Two planet sets in the grip drive of a child's prosthetic hand each need a sun gear. One part should serve both places. Lengths run from the face that the sun stands on.

- Planets: three, 16 teeth, module 0.3, 20°, unshifted, on an orbit of 3.87 mm radius. They begin 1.0 mm out in one place and 1.1 mm out in the other, and are 3 mm wide.
- To reach them the sun passes a turning plate with a 3.8 mm bore.
- The sun needs 9 teeth for the ratio.
- Its carrier is a 1 mm steel plate with a 2.00 mm bore in one place, and a hub with a 2.05 mm bore, 1.1 mm deep, in the other.
- Torque up to 21 mN m in a grip, and 32 mN m while a slipped clutch is wound home; up to 14,000 rpm, greased.
- 40 a year.

Nine teeth and sixteen at module 0.3 would sit 3.75 mm apart, but the orbit is 3.87 mm. A profile shift of 0.45 fills that gap, and it also removes nearly all the undercut that weakens so small a gear.

The tips are cut to 3.45 mm. That leaves 0.12 mm to the planets' roots, and 0.17 mm all round in the plate's bore.

The toothed length is 2.5 mm. About 1 mm of it passes the plate, and 1.4 to 1.5 mm meshes. At 32 mN m each planet takes only about 8 N, which bends the sun's teeth with less than 100 MPa, so wear decides and not strength: 42CrMo4, turned, hobbed, hardened and ground.

A spigot, 1 mm long and 2.02 mm across, is a press fit in the plate and leaves a bond gap in the hub. It is smaller than the 2.22 mm root circle, so the hob runs out over it. A small chamfer leads it in.

The part in build123d (millimetres):

```python
"""Main sun."""

import math
from build123d import *

MODULE, PRESSURE_ANGLE, BACKLASH = 0.3, 20, 0.02
SUN_TEETH = 9
SUN_SHIFT = 0.45
SUN_D = 3.45
STAGE_CARRIER_T = 1
MAIN_SUN_W = 2.5
PIN_D = 2
PRESS = 0.02


def polar(r, angle, centre=(0, 0)):
    return centre[0] + r * math.cos(math.radians(angle)), centre[1] + r * math.sin(math.radians(angle))


def flank(module, teeth, shift, root, tip, backlash):
    """Radius and half angle of an involute tooth at its root, start, middle and tip."""
    alpha = math.radians(PRESSURE_ANGLE)
    base, involute = module * teeth / 2 * math.cos(alpha), lambda a: math.tan(a) - a
    half = lambda r: math.degrees((math.pi / 2 + 2 * shift * math.tan(alpha) - backlash / module) / teeth + involute(alpha) - involute(math.acos(min(base / r, 1))))
    start = max(base, root / 2)
    return [(r, half(r)) for r in (root / 2, start, (start + tip / 2) / 2, tip / 2)]


def gear(module, teeth, shift=0, root=None, tip=None, backlash=BACKLASH):
    """An involute gear's outline, a tooth on the x axis."""
    foot, start, middle, crest = flank(module, teeth, shift, root or module * (teeth - 2.5 + 2 * shift), tip or module * (teeth + 2 + 2 * shift), backlash)
    edges, step = [], 360 / teeth
    for k in range(teeth):
        at = lambda spot, side: polar(spot[0], k * step + side * spot[1])
        if start[0] > foot[0]:
            edges += [Edge.make_line(at(foot, side), at(start, side)) for side in (-1, 1)]
        edges += [Edge.make_three_point_arc(at(start, side), at(middle, side), at(crest, side)) for side in (-1, 1)]
        edges += [Edge.make_three_point_arc(at(crest, -1), at(crest, 0), at(crest, 1)),
                  Edge.make_three_point_arc(at(foot, 1), polar(foot[0], (k + 0.5) * step), polar(foot[0], (k + 1) * step - foot[1]))]
    face = Face(Wire(edges))
    return face if face.normal_at().Z > 0 else -face


width = MAIN_SUN_W

with BuildPart() as sun:
    extrude(gear(MODULE, SUN_TEETH, SUN_SHIFT, tip=SUN_D), width)
    Cylinder((PIN_D + PRESS) / 2, STAGE_CARRIER_T, align=(Align.CENTER, Align.CENTER, Align.MAX))
    chamfer(sun.edges().group_by(Axis.Z)[0], 0.15)

result = sun.part
```
